Each rear wheel of a robotic mower needs a rim between its hub motor and its tyre; at two a mower, that is 6,000 a year. Measure z outward from the motor flange's outer face. The motor case is 100 mm in diameter, and its flange is 126 mm across and 4 mm thick, with four holes on a 114 mm circle. A stretchy tyre, 150 mm in the bore, sits from z = 10 to 66. At z = 66 a 152 mm cover lies against the rim, with four M4 threaded inserts, 5 mm outside, on the same circle. M4 x 75 bolts come from behind the flange and are tightened to 0.8 N m. The wheel carries about 90 N and up to 10 N m, in wet grass and mud.

Four long bolts must clamp motor, rim and cover together, so I build the rim round four tubes. They stand in a dished drum moulded in PP-GF30, which is stiff and takes up almost no water.

The drum is 153.4 mm across at its outer end, which stretches the tyre by 2.3 %. A lip at the motor side stops the tyre at z = 10. The wall grows from 2.4 mm at the outer end to 3.6 mm at the inner, because both faces are drafted. A rib ties each tube to the drum.

The tubes are cored from the motor side as far as z = 62, and end at z = 65 in a 3 mm wall with a 4.4 mm hole. On each tube, under the cover's insert, lies a stainless steel M4 washer, 12 mm across and 1 mm thick; a dab of grease holds it while the cover goes on. Without the washer, the 5 mm insert overlaps the hole by only 0.3 mm all round, which is 4.4 mm². At 0.8 N m each bolt clamps with about 1 kN, so the plastic there would see about 225 MPa, some three times its strength. The insert would sink into the wall and the clamp would be lost. The washer spreads the clamp over 70 mm², at 14 MPa. Four bolts at 57 mm and a friction of 0.2 then hold 45 N m, against 10. Creep under that clamp needs a test.

The part in CadQuery (millimetres):

```python
"""Rear rim. A dished drum open to the outside, whose four tubes carry the cover's bolts."""

import math
import cadquery as cq

LEAST_DRAFT_ANGLE = 0.6
LEAST_DRAFT = math.tan(math.radians(LEAST_DRAFT_ANGLE))
HUB_D = 100
HUB_FLANGE = 126
HUB_BOLTS_R = 57
WHEEL_W = 66
TYRE_BORE_R = 75
TYRE_BACK = 10
RIM_R = TYRE_BORE_R + 1.7  # the tyre is stretched on
BOLT_HOLE, INSERT_SEAT = 4.4, 3  # the bolt tubes end in a wall that carries the cover's inserts
WASHER_T = 1  # a steel washer on each tube spreads the insert's load
TUBE_END = WHEEL_W - WASHER_T


def profile(*points):
    """A ring revolved from (radius, height) points."""
    return cq.Workplane("XZ").polyline(points).close().revolve(360, (0, 0, 0), (0, 1, 0))


def pegs(d, z0, z1):
    """Bosses or cored holes at the wheel bolts, d across at z1 and wider toward z0."""
    wide = d / 2 + LEAST_DRAFT * (z1 - z0)
    peg = cq.Solid.makeCone(wide, d / 2, z1 - z0, cq.Vector(0, 0, z0))
    return cq.Workplane("XY").polarArray(HUB_BOLTS_R, 45, 360, 4).eachpoint(lambda loc: peg.moved(loc))


lean, inner, seat, lip = (WHEEL_W - TYRE_BACK) * LEAST_DRAFT, HUB_D / 2 + 0.3, HUB_FLANGE / 2 + 1, TYRE_BACK - 2.5

drum = profile(
    (inner, 0), (seat, 0), (RIM_R - 1, lip), (RIM_R + 3, lip), (RIM_R + 3, TYRE_BACK), (RIM_R + lean, TYRE_BACK),
    (RIM_R, WHEEL_W), (RIM_R - 2.4, WHEEL_W), (RIM_R - 2.4 - lean, TYRE_BACK), (seat - 0.6, 3), (inner, 3),
)
ribs = (
    cq.Workplane("XY", origin=(0, 0, 2))
    .polarArray(RIM_R - 8.5, 45, 360, 4)
    .rect(15, 3)
    .extrude(WHEEL_W - 16, taper=LEAST_DRAFT_ANGLE)
)

result = (
    drum
    .union(pegs(10.4, 0, TUBE_END))
    .union(ribs)
    .cut(profile((seat, 0), (RIM_R, 0), (RIM_R, lip), (RIM_R - 1, lip)))
    .cut(pegs(5.6, 0, TUBE_END - INSERT_SEAT))
    .cut(pegs(BOLT_HOLE, TUBE_END - INSERT_SEAT, TUBE_END))
)
```
